In a robot hand's forearm, a servo winds two cords, one on as the other comes off. They turn a digit's drum of 7.2 mm radius through up to 140°. The servo turns 270° and gives 2 N m at stall, a third of that lasting. Heights count from the outer face of its horn.

- Horn: disc 20 x 2.5 mm; two M2 screws stand 3.5 mm out of it, 8 mm either side of the axis. An M3 screw runs down the axis into the servo's shaft.
- Far end: ball bearing 6 x 10 x 3, near face at 13.8.
- Cords: 0.9 mm braid, 1300 N, leaving at about 6.8. Each must pull at least 140 N lasting. Its knot is much weaker than the cord.
- A bracket's leg stands 11.95 mm from the axis.
- Dry rooms; 100 a year.

The radius comes first. The drum's 140° must fit in 270° of servo, so the cord needs at least 140 x 7.2 / 270 = 3.7 mm. A pull of 140 N from 0.67 N m allows at most 4.8. I take 4.5: 224° of turn, and 148 N.

Both cords share one drum, 6 mm wide, and wind from its flanges toward the middle. Two turns of each never come off, so friction relieves the knot. Each knot has its own eye and a 3 mm pocket in the flange beside it, over a 1.2 mm floor.

Laser-sintered PA12 gives the slanting eyes and pockets without machining. A skirt, 1.5 mm deep, centres the spool on the horn, and the two M2 screws drive it. The far end is a 5.98 mm journal, turned true after printing, so the cords' pull is shared between servo and bearing. The flanges' radius of 11.6 mm passes the bracket's leg by 0.35.

The model, in build123d:

```python
"""Spool. Its axis is z, which counts from the underside of the servo's ears: the horn's outer face is at z = 16.7, and the far end points up."""

from build123d import *

SIDES = (-1, 1)
PLAY = 0.2  # between printed faces that sit together
LEAD_IN = 0.3
CLEAR = {2: 2.3, 2.2: 2.5, 2.9: 3.2, 3: 3.4, 4: 4.5, 5: 5.5}  # clearance holes
SPOOL_BEARING = (6, 10, 3)
CORD_D = 0.9  # tendons and coupling cords: pre-stretched polyethylene braid, 1300 N
EYE_D = 1.3
GROOVE_W = 1.4
HORN_D = 20
HORN_Z = 14.2
HORN_T = 2.5
SPOOLS = {"Spool": 4.5, "Medium spool": 7, "Large spool": 11}  # radius to the middle of the cord: a joint's range takes most of its servo's 270 degrees
SPOOL_RIM, SPOOL_DRUM, SPOOL_TOP = 11.6, (20.5, 26.5), 29.2  # the two cords wind from the flanges toward the drum's middle, one on as the other comes off
SPOOL_Z = HORN_Z + HORN_T
JOURNAL_D, JOURNAL_SHOULDER, SPOOL_SKIRT, SPOOL_BORE = 5.98, 7.2, 1.5, 3.2  # the journal runs in an MR106
HORN_SCREW_R = 8  # two screws stand up from the horn, and drive the spool
POCKET_R, POCKET_D, POCKET_FLOOR = (5.2, 8.6), 3, 1.2  # each cord has its own eye, and a pocket for its knot, in the flange beside it: least and greatest radius, and the floor's thickness
BRIDGE_Z = 30.5
CUT = Mode.SUBTRACT
STANDING = (Align.CENTER, Align.CENTER, Align.MIN)
Z = Vector(0, 0, 1)


def boss(d, at, way, length, mode=Mode.ADD):
    with Locations(Plane(at, z_dir=way)):
        Cylinder(d / 2, length, align=STANDING, mode=mode)


def bore(d, at, way, depth):
    boss(d, at, way, depth, CUT)


def seat(d, at, way, depth):
    """A bore with a lead-in at its mouth."""
    bore(d, at, way, depth)
    with Locations(Plane(at, z_dir=way)):
        Cone(d / 2 + LEAD_IN, d / 2, LEAD_IN, align=STANDING, mode=CUT)


def pocket(r, side):
    """Where a cord's knot lies in a spool's flange: side -1 is the flange on the horn."""
    return Vector(0, -side * min(max(r, POCKET_R[0]), POCKET_R[1]), SPOOL_DRUM[side > 0] + side * POCKET_FLOOR)


r = SPOOLS["Spool"]

with BuildPart() as spool:
    boss(2 * SPOOL_RIM, (0, 0, SPOOL_Z - SPOOL_SKIRT), Z, SPOOL_TOP - SPOOL_Z + SPOOL_SKIRT)
    seat(HORN_D + PLAY, (0, 0, SPOOL_Z - SPOOL_SKIRT), Z, SPOOL_SKIRT)  # centres on the horn
    boss(JOURNAL_SHOULDER, (0, 0, SPOOL_TOP), Z, BRIDGE_Z - SPOOL_TOP)
    boss(JOURNAL_D, (0, 0, BRIDGE_Z), Z, SPOOL_BEARING[2])
    chamfer(spool.edges().group_by(Axis.Z)[-1], LEAD_IN)
    bore(SPOOL_BORE, (0, 0, SPOOL_Z), Z, BRIDGE_Z)
    with BuildSketch(Plane.XY.offset(SPOOL_DRUM[0])):
        Circle(SPOOL_RIM)
        Circle(r - CORD_D / 2, mode=CUT)
    extrude(amount=SPOOL_DRUM[1] - SPOOL_DRUM[0], mode=CUT)
    for s, z in zip(SIDES, SPOOL_DRUM):
        bore(CLEAR[2], (s * HORN_SCREW_R, 0, SPOOL_Z), Z, SPOOL_DRUM[0] - SPOOL_Z)
        way = Vector(0, -s * r, z - s * GROOVE_W / 2) - pocket(r, s)
        bore(POCKET_D, pocket(r, s), Z * s, SPOOL_DRUM[0] - POCKET_FLOOR - SPOOL_Z)
        bore(EYE_D, pocket(r, s) - way.normalized(), way, way.length + 1)

result = spool.part
```
